- Cuts a 1.5 mm dough sheet into noodles 3 mm wide, together with a mating roll.
- Lengths are from the inner face of the rear plate. Plates: -8 to 0 and 104 to 112 mm, with bushes of bore 16.04 mm and flange faces at 1.5 and 102.5 mm.
- The mating roll's axis is 38 mm away. Its Ø40 mm body has 16 lands, 2.85 mm wide, centred every 6 mm from 8.5 mm, running in this roll, and an end land to 3.9 mm. Each noodle needs 2 mm of depth beside them.
- Gear: -30 to -10 mm, bore 16, key 5 x 5 x 16.
- Coupling hub: -45 to -32 mm, bore 16, M5 set screw at -39 mm. The motor's shaft ends at -50 mm.
- Torque 6 Nm, peak 12 Nm, at 50 rpm.
- Comb teeth 2.5 mm wide strip the noodles.
- Washed daily; 100 a year.

The edges have to shear dough day after day and survive washing, so the roll is turned from 420, a stainless steel that can be hardened.

- The body is Ø40 mm. With axes 38 mm apart, the rolls overlap by 2 mm.
- Sixteen grooves, 4 mm deep, take that overlap and leave 2 mm for the noodle.
- Each groove is 3.15 mm wide round a 2.85 mm land: 0.15 mm a side, close enough to cut. The combs fit in them too. To keep the lands from rubbing, the body runs from 1.55 to 102.45 mm, 0.05 mm short of the bush flange at each end, and the mating roll's designer is asked for the same. The rolls can then shift by 0.1 mm at most against each other; with 0.2 mm at each end it would be 0.4 mm, and the lands would rub.
- At the rear end the body is turned down to Ø32 mm, to clear the mating roll's end land.

Journals of 15.98 mm run in the bushes. At 12 Nm the shaft sees 16 x 12,000 / (π x 16³) = 15 MPa before keyseat and flat. The keyseat takes the gear, and a flat, 1 mm deep and 14 mm long, gives the coupling's screw a firm seat. The shaft starts at -48 mm, 2 mm short of the motor's.

The part in CadQuery (millimetres):

```python
"""Driven cutter roll, along z. The inner face of the rear plate lies at z = 213."""

import cadquery as cq

LEAD_IN = 0.5  # chamfer of seats and spigots
MOTOR_SHAFT_LENGTH = 30

# machine
RECESS_X = 213
CHEEK_GAP = 104
PLATE = 8
MODULE, CUTTER_TEETH = 2, 19
CUTTER_JOURNAL = 16
NOODLE = 3
GEAR_X, GEAR_W = 183, 20
MOTOR_X = 133
KEY_WIDTH, KEY_DEPTH = 5, 3

CHEEK_X = RECESS_X + CHEEK_GAP
BUSH_FLANGE = 1.5
ROLL_START, ROLL_END = RECESS_X + BUSH_FLANGE + 0.05, CHEEK_X - BUSH_FLANGE - 0.05  # little end play, as the lands have only 0.15 a side
GEAR_KEY = 16
FLAT_DEPTH, FLAT_LENGTH = 1, 14  # on the roll's driven end; the coupling's set screw bears on it
GROOVES, GROOVE_W, GROOVE_DEPTH = 16, NOODLE + 0.15, 4  # each noodle passes a pocket 3 wide and 2 deep: 190 mm2 in all, for a sheet of 150


def cutter_grooves(driven):
    """Where each groove starts. The lands of one roll run in the grooves of the other."""
    first = (ROLL_START + ROLL_END - GROOVE_W) / 2 - (GROOVES - 0.5) * NOODLE
    return [first + (2 * k + driven) * NOODLE for k in range(GROOVES)]


r = MODULE * CUTTER_TEETH / 2 + 1
floor = r - GROOVE_DEPTH
grooves = [p for z in cutter_grooves(True) for p in ((r, z), (floor, z), (floor, z + GROOVE_W), (r, z + GROOVE_W))]
first = cutter_grooves(False)[0]
body = [(floor, ROLL_START), (floor, first + 0.15), (r, first + 0.15), *grooves, (r, ROLL_END)]

start, end = MOTOR_X + MOTOR_SHAFT_LENGTH + 2, CHEEK_X + PLATE
journal_r = CUTTER_JOURNAL / 2 - 0.01

roll = (
    cq.Workplane("XZ")
    .polyline([
        (0, start),
        (journal_r - LEAD_IN, start),
        (journal_r, start + LEAD_IN),
        (journal_r, ROLL_START),
        *body,
        (journal_r, ROLL_END),
        (journal_r, end - LEAD_IN),
        (journal_r - LEAD_IN, end),
        (0, end),
    ])
    .close()
    .revolve(360, (0, 0), (0, 1))
)

keyseat = (
    cq.Workplane("YZ", origin=(CUTTER_JOURNAL / 2 - KEY_DEPTH, 0, GEAR_X + GEAR_W / 2))
    .slot2D(GEAR_KEY, KEY_WIDTH, 90)
    .extrude(KEY_WIDTH)
)

coupling_flat = (
    cq.Workplane("XY", origin=(CUTTER_JOURNAL / 2 - FLAT_DEPTH, 0, start))
    .box(CUTTER_JOURNAL / 2, 2 * CUTTER_JOURNAL, FLAT_LENGTH, centered=(False, True, False))
)

result = roll.cut(keyseat).cut(coupling_flat)
```
